Trim key of a hand controller: pressing either end works one of two push buttons below. Datum: the pivot's axis at the middle of the key, x along the key, z up.

- Pivot: two forks hang from the deck at y = ±1.85 to ±3.05. Each has a 3.7 mm round seat, entered from below through a springy 3.25 mm throat. There is room to y = ±3.6.
- Opening in the deck above: 13.6 x 3.7 mm, its upper face at z = 5.1.
- Buttons: 2.4 mm diameter at x = ±4, tops at z = -0.7, travel 0.25 mm. Neither may be pressed at rest.
- Two domes of 33.2 mm diameter stand beside the key, centres at x = 7.8, y = ±20.4, with rims at z = 6.7. Above the rims they bulge on upward, to a radius of 19.3 mm about z = -3.1. A fingertip lying on both must still press the key home.
- Indoor use, 100,000 a year.

The domes set the height. The key's top is at z = 7.0, 0.3 mm above their rims. A finger rests higher, on their bulge: one of 16 mm touches them at z = 9.7, and its underside hangs to z = 7.0, so it just meets the key. Pressed home, the key's end sinks about 0.3 mm below the rims, and the soft fingertip follows it those 0.6 mm between the domes. A finger of 20 mm hangs only to z = 7.9, so its pad must give 1.5 mm.

One ABS moulding does the whole job. Its trunnions are 3.6 mm thick and 6.8 mm long. They part each fork's prongs by about 0.18 mm a side as they snap in from below, then turn in the 3.7 mm seats with 0.1 mm of play.

Two plungers of 1.8 mm hang over the buttons and end at z = -0.5. That leaves 0.2 mm at rest, so play does not press a button. A button bottoms after 0.45 mm, at about 5 degrees of tilt. The key is 12.1 x 3.1 mm at its base and narrows upward by 1 degree a side. It has 0.3 mm beside it and 0.75 mm at each end, room enough for the tilt. A shallow groove across the top marks the middle.

The model, in FreeCAD:

```python
"""Pitch rocker. Tall enough that a fingertip that lies on both domes still presses it home."""

import math

import FreeCAD as App
import Part
from FreeCAD import Vector

DRAFT = 1
GROOVE_DEPTH = 0.3
TX_BOARD_Z, TX_BOARD_T = 19.4, 1.6
TX_BOARD_TOP = TX_BOARD_Z + TX_BOARD_T
ROCKER_L = 12
ROCKER_W = 3
PITCH_ROCKER_TOP = 33.7
TRUNNION_D = 3.6
TRUNNION_L = 6.8
ROCKER_Z = 26.7
KEY_PITCH, KEY_GAP, PLUNGER_D = 8, 0.2, 1.8
TACT_H = 5
top = PITCH_ROCKER_TOP


def rounded_rectangle(length, width, radius, z):
    x, y = length / 2 - radius, width / 2 - radius
    centres = [Vector(x, y, z), Vector(-x, y, z), Vector(-x, -y, z), Vector(x, -y, z)]
    arcs = [
        Part.makeCircle(radius, c, Vector(0, 0, 1), 90 * i, 90 * (i + 1))
        for i, c in enumerate(centres)
    ]
    edges = []
    for i, arc in enumerate(arcs):
        following = arcs[(i + 1) % 4]
        edges += [arc, Part.makeLine(arc.Vertexes[-1].Point, following.Vertexes[0].Point)]
    return Part.Wire(edges)


height = top - ROCKER_Z
inset = height * math.tan(math.radians(DRAFT))
rocker = Part.makeLoft(
    [
        rounded_rectangle(ROCKER_L + 0.1, ROCKER_W + 0.1, 0.6, 0),
        rounded_rectangle(
            ROCKER_L + 0.1 - 2 * inset, ROCKER_W + 0.1 - 2 * inset, 0.6 - inset, height
        ),
    ],
    True,
    True,
)
rocker = rocker.makeFillet(0.4, [e for e in rocker.Edges if e.CenterOfMass.z > height - 0.01])

groove = Part.makeCylinder(
    GROOVE_DEPTH, ROCKER_W + 1, Vector(0, -(ROCKER_W + 1) / 2, height), Vector(0, 1, 0)
)
rocker = rocker.cut(groove)

trunnion = Part.makeCylinder(
    TRUNNION_D / 2, TRUNNION_L, Vector(0, -TRUNNION_L / 2, 0), Vector(0, 1, 0)
)
plunger_z = TX_BOARD_TOP + TACT_H + KEY_GAP - ROCKER_Z
plungers = [
    Part.makeCone(PLUNGER_D / 2, PLUNGER_D / 2 + 0.1, 1, Vector(x, 0, plunger_z))
    for x in (-KEY_PITCH / 2, KEY_PITCH / 2)
]
rocker = rocker.multiFuse([trunnion] + plungers).removeSplitter()

result = rocker
Part.show(result)
```
